Wanted: the top of a tracked robot's hull, which is also the deck that a scissor lift stands on. Datum: the middle of the lift, where the middle bar lies; x rearward, y across.

- The hull below runs from x = -150 to 162 and y = -97 to 97. It has M4 nuts at y = ±88 and x = -137, -97, -10 and 80.
- Three bars, each 20 mm wide and 155 long across the hull, lie on top at x = -178, 0 and 155. Each has M5 threads underneath at y = 0 and ±52.
- Two cables come up through M12 glands (12.2 mm holes) at x = -22, y = ±36.
- The front bar may carry 150 N downward, beyond the hull's front wall.
- Nothing may reach forward of x = -200.
- It is seen, gets scuffed and is wiped with wet cloths.
- 200 a year.

The front bar hangs 28 mm beyond the hull, so the cover must carry it as a cantilever. That is 150 × 28 = 4.2 N m. Over its whole width of 194 mm, a 2 mm sheet has a section modulus of 129 mm³ and would see about 33 MPa. But it is held down only at the sides, by screws 13 mm behind the face of the front wall. If the load spreads at 45° from them, only 22 mm on each side carries it at the wall: that is 29.3 mm³ and about 143 MPa. 304 yields at about 210 MPa, so the sheet can stay flat, with no bends.

I cut it by laser from bare stainless 304. Paint would wear off under scuffs and wet cloths.

The sheet runs from x = -188, the front bar's leading edge, to 162, flush with the hull's rear. The front corners are cut back 12 × 17 mm and rounded, which takes off the sharp points and still leaves the whole bar supported.

Eight 4.5 mm holes match the hull's nuts. Nine 5.5 mm holes take the bars' screws from below, so those of the middle and rear bars must go in before the hull is closed. There are also two gland holes, and two 5 mm holes near the front corners.

CAD program (OpenSCAD, mm):

```openscad
// Hull cover.

$fn = 96;

LEAD_Y = 36;  // the cable glands, from the middle
GUIDE_Y = 52;
BAR_W = 20;
END_BAR_X = 155;
FRONT_BAR_X = -178;
BAR_XS = [FRONT_BAR_X, 0, END_BAR_X];
HULL_REAR = 162;
HULL_Y = 97;
SEAM_Y = 88;  // the screws in the flanges of the hull's sides
COVER_SCREW_XS = [-137, -97, -10, 80];
COVER = 2;
COVER_FRONT = FRONT_BAR_X - BAR_W / 2;
COVER_CORNER = 4;
COVER_BEVEL = [12, 17];
COVER_EYE_AT = [-163, 84];
COVER_EYE = 5;
GLAND_AT = [-22, LEAD_Y];
GLAND_HOLE = 12.2;  // an M12 gland on each side
CLEARANCE_4 = 4.5;
CLEARANCE_5 = 5.5;
eps = 0.1;

BAR_HOLES = [for (x = BAR_XS, s = [-1, 0, 1]) [x, s * GUIDE_Y]];
COVER_SCREWS = [for (x = COVER_SCREW_XS, s = [-1, 1]) [x, s * SEAM_Y]];
COVER_EYES = [for (s = [-1, 1]) [COVER_EYE_AT[0], s * COVER_EYE_AT[1]]];
GLANDS = [for (s = [-1, 1]) [GLAND_AT[0], s * GLAND_AT[1]]];

nose = [
    [COVER_FRONT + COVER_BEVEL[0], HULL_Y],
    [COVER_FRONT, HULL_Y - COVER_BEVEL[1]],
    [COVER_FRONT, -HULL_Y + COVER_BEVEL[1]],
    [COVER_FRONT + COVER_BEVEL[0], -HULL_Y]
];

// Rounded at the nose, cut off square at the rear.
module outline() {
    spare = 2 * COVER_CORNER;
    difference() {
        offset(r = COVER_CORNER) offset(delta = -COVER_CORNER)
            polygon(concat(
                [[HULL_REAR + spare, HULL_Y]],
                nose,
                [[HULL_REAR + spare, -HULL_Y]]
            ));
        translate([HULL_REAR, -HULL_Y - eps])
            square([spare + eps, 2 * (HULL_Y + eps)]);
    }
}

module holes(points, d) {
    for (p = points)
        translate(p) circle(d = d);
}

module cover() {
    linear_extrude(height = COVER)
        difference() {
            outline();
            holes(COVER_SCREWS, CLEARANCE_4);
            holes(BAR_HOLES, CLEARANCE_5);
            holes(COVER_EYES, COVER_EYE);
            holes(GLANDS, GLAND_HOLE);
        }
}

cover();
```
